A flexible gear that takes torque from a strain wave mesh to a clamped rim; 3,000 a year. Depths run back from the rim's front face.

- Ratio 80 inside a rigid gear of 162 teeth, module 0.3, 20°, from 20 to 28.5 mm. Its tips measure 51.3 mm in front and 50.95 mm at the rear.
- An oval bearing, 49.07 mm when round, enters from the rear to 20.5 mm and bends the gear 0.3 mm out and in.
- Rim: centred in a 90 mm bore, between faces at 0 and 2.5 mm, with O-rings on 77 mm.
- Through the rim: twelve M3 on 84 mm from 15°, four from 30°, a 2 mm pin at 0°, 41.7 mm out.
- Inside 74 mm the nearest faces lie at 0 and 3 mm; a 46 mm boss reaches 9.5 mm.
- 33 N m rated, 125 N m momentary; 3.6 billion bendings.

With 3.6 billion bendings, stress has to stay under the fatigue limit, and thin walls bend with less. The barrel is 0.3 mm thick: rated torque shears it with 33,000 / (2π × 24.7² × 0.3) = 29 MPa, and 125 N m with 109 MPa.

A 0.35 mm diaphragm joins it to the rim. It lies at the rim's rear edge, with 2.15 mm free in front and 0.5 mm behind, and runs into the barrel through a 1.2 mm outer radius.

42CrMo4 is forged to a hat, which takes about a third of the steel of a bar blank, then quenched and tempered. It is bored while still thick, then thinned from outside.

Ratio 80 in 162 teeth gives 160. They are hobbed with a crown, because the barrel flares and the teeth would otherwise bear on their ends. The bore opens by 0.4 mm at the rear to lead the bearing in. Pin and bolt holes are loose; the rim's outside does the centring.

The model, in build123d:

```python
"""Flexspline. Top hat: clamping rim, diaphragm, barrel and teeth. It is made round; the wave generator springs it oval.

z points to the rear, and the rim's front face lies at z = 5, so every depth here is 5 mm more than in the brief.
"""

import math
from build123d import *

SMALL_EDGE = 0.3
M3_CLEAR = 3.5
PILOT_PLAY = 0.005  # comes off each spigot, which is finished to suit its bore; the gears run true within 0.02
FRONT_HOLES, FRONT_CIRCLE_D, FRONT_HOLE_ANGLE = 12, 84, 15
SCREWS = 4
FRONT_SCREW_ANGLE = 30
FLEX_BORE = 49.07
MODULE, PRESSURE_ANGLE, DEDENDUM = 0.3, 20, 1.25
FLEX_TEETH, FLEX_SHIFT, FLEX_TIP_D = 160, 4.75, 51.18
FLEX_ROOT_D = MODULE * (FLEX_TEETH + 2 * FLEX_SHIFT - 2 * DEDENDUM)
TEETH_Z, TEETH_END_Z, TEETH_RAMP = 25, 33.5, 1.5
CROWN_Z, CROWN_LEAD, END_RELIEF_Z, END_RELIEF_LEAD = 27, 0.33, 30.5, 0.5  # leads in degrees
END_DROP = 0.09  # tips and roots fall by this toward the rear end, so that the tips keep their land
FLEX_END_D = FLEX_TIP_D - 2 * END_DROP
RIM_Z, RIM_END_Z, RIM_BORE = 5, 7.5, 74
BARREL_T, DIAPHRAGM_T, KNEE_R, RIM_ROOT_R = 0.3, 0.35, 1.2, 0.8
MOUTH_D, MOUTH_L = FLEX_BORE + 0.4, 0.7  # lead-in for the wave generator
BARREL_D, DIAPHRAGM_Z = FLEX_BORE + 2 * BARREL_T, RIM_END_Z - DIAPHRAGM_T
BODY_D = 90
PLUG_SET = 0.3
PLUG_PIN_D = 2
PLUG_PIN_CLEAR = 2.2  # the pin's loose hole in the rim
PLUG_PIN_EDGE = 1.5 * PLUG_PIN_D  # from the pin's axis to the outer end of a plug that it locks in the ring behind the rim
PLUG_PIN_R = BODY_D / 2 - PLUG_SET - PLUG_PIN_EDGE


def half_section(*corners):
    """The section to revolve, from (diameter, z) corners. A third number chamfers its corner; a negative one rounds it."""
    with BuildSketch(Plane.XZ) as section:
        with BuildLine():
            Polyline(*[(d / 2, z) for d, z, *_ in corners], close=True)
        make_face()
        for d, z, size in (corner for corner in corners if len(corner) == 3):
            vertex = section.vertices().sort_by_distance((d / 2, z, 0))[0]
            if size > 0:
                chamfer(vertex, size)
            else:
                fillet(vertex, -size)
    return section.sketch


def polar(r, angle):
    return r * math.cos(math.radians(angle)), r * math.sin(math.radians(angle))


def on_circle(diameter, count, first=0):
    """The (x, y) of evenly spaced holes."""
    return [polar(diameter / 2, first + 360 * k / count) for k in range(count)]


FRONT_BOLTS = on_circle(FRONT_CIRCLE_D, FRONT_HOLES, FRONT_HOLE_ANGLE)
FRONT_SCREWS = on_circle(FRONT_CIRCLE_D, SCREWS, FRONT_SCREW_ANGLE)
PLUG_PIN = on_circle(2 * PLUG_PIN_R, 1)


def on_face(places, z, way):
    """Hole places on the face at depth z, for holes that run to the rear (way 1) or to the front (-1)."""
    return Locations(*[Plane((x, y, z), z_dir=(0, 0, -way)) for x, y in places])


def holes(places, diameter, z_from, z_to):
    """Cuts plain holes between two depths in the part that is being built."""
    with on_face(places, z_from, math.copysign(1, z_to - z_from)):
        Hole(diameter / 2, abs(z_to - z_from))


def flank(teeth, shift, inner_d, outer_d, steps=2):
    """(radius, degrees from the tooth's middle) along an involute flank, outward. An internal gear's gaps have this shape."""
    pressure = math.radians(PRESSURE_ANGLE)
    base_r = MODULE * teeth * math.cos(pressure) / 2
    at_base = (math.pi / 2 + 2 * shift * math.tan(pressure)) / teeth + math.tan(pressure) - pressure
    radii = [(inner_d + (outer_d - inner_d) * k / steps) / 2 for k in range(steps + 1)]
    return [(r, math.degrees(at_base - math.tan(math.acos(base_r / r)) + math.acos(base_r / r))) for r in radii]


def tooth_gap(side, z):
    """The section at depth z of the gap on +x that lies between this flank and its mirror image; the last three points are the involute."""
    left, right = ([polar(r, way * angle) for r, angle in side] for way in (1, -1))
    with BuildSketch(Plane.XY.offset(z)) as gap:
        with BuildLine():
            ThreePointArc(*left[-3:])
            Line(left[-1], right[-1])
            ThreePointArc(*right[-3:][::-1])
            Polyline(*right[:-2][::-1], *left[:-2])
        make_face()
    return gap.sketch


def crowning(z):
    """How far each flank of the flexspline stands back at depth z, along the reference circle."""
    slope, end_slope = (math.tan(math.radians(lead)) for lead in (CROWN_LEAD, END_RELIEF_LEAD))
    return slope * abs(z - CROWN_Z) + (end_slope - slope) * max(z - END_RELIEF_Z, 0)


def flexspline_gap(z, drop=0):
    half_pitch = 180 / FLEX_TEETH + math.degrees(2 * crowning(z) / (MODULE * FLEX_TEETH))
    tooth = flank(FLEX_TEETH, FLEX_SHIFT, FLEX_ROOT_D - 2 * drop, FLEX_TIP_D + MODULE / 3)
    return tooth_gap([(r, half_pitch - angle) for r, angle in tooth], z)


ramp_z = TEETH_Z - TEETH_RAMP
with BuildPart() as gap:
    loft([flexspline_gap(ramp_z), flexspline_gap(CROWN_Z), flexspline_gap(END_RELIEF_Z), flexspline_gap(TEETH_END_Z, END_DROP)], ruled=True)
with BuildPart() as flexspline:
    revolve(half_section(
        (RIM_BORE, RIM_Z, SMALL_EDGE), (BODY_D - PILOT_PLAY, RIM_Z, SMALL_EDGE), (BODY_D - PILOT_PLAY, RIM_END_Z, SMALL_EDGE),
        (BARREL_D, RIM_END_Z, -KNEE_R), (BARREL_D, ramp_z), (FLEX_TIP_D, TEETH_Z), (FLEX_TIP_D, CROWN_Z), (FLEX_END_D, TEETH_END_Z, SMALL_EDGE),
        (MOUTH_D, TEETH_END_Z), (FLEX_BORE, TEETH_END_Z - MOUTH_L), (FLEX_BORE, DIAPHRAGM_Z, -KNEE_R - BARREL_T),
        (RIM_BORE, DIAPHRAGM_Z, -RIM_ROOT_R)), Axis.Z)
    with PolarLocations(0, FLEX_TEETH):
        add(gap.part, mode=Mode.SUBTRACT)
    holes(FRONT_BOLTS + FRONT_SCREWS, M3_CLEAR, RIM_Z, RIM_END_Z)
    holes(PLUG_PIN, PLUG_PIN_CLEAR, RIM_Z, RIM_END_Z)

result = flexspline.part
```
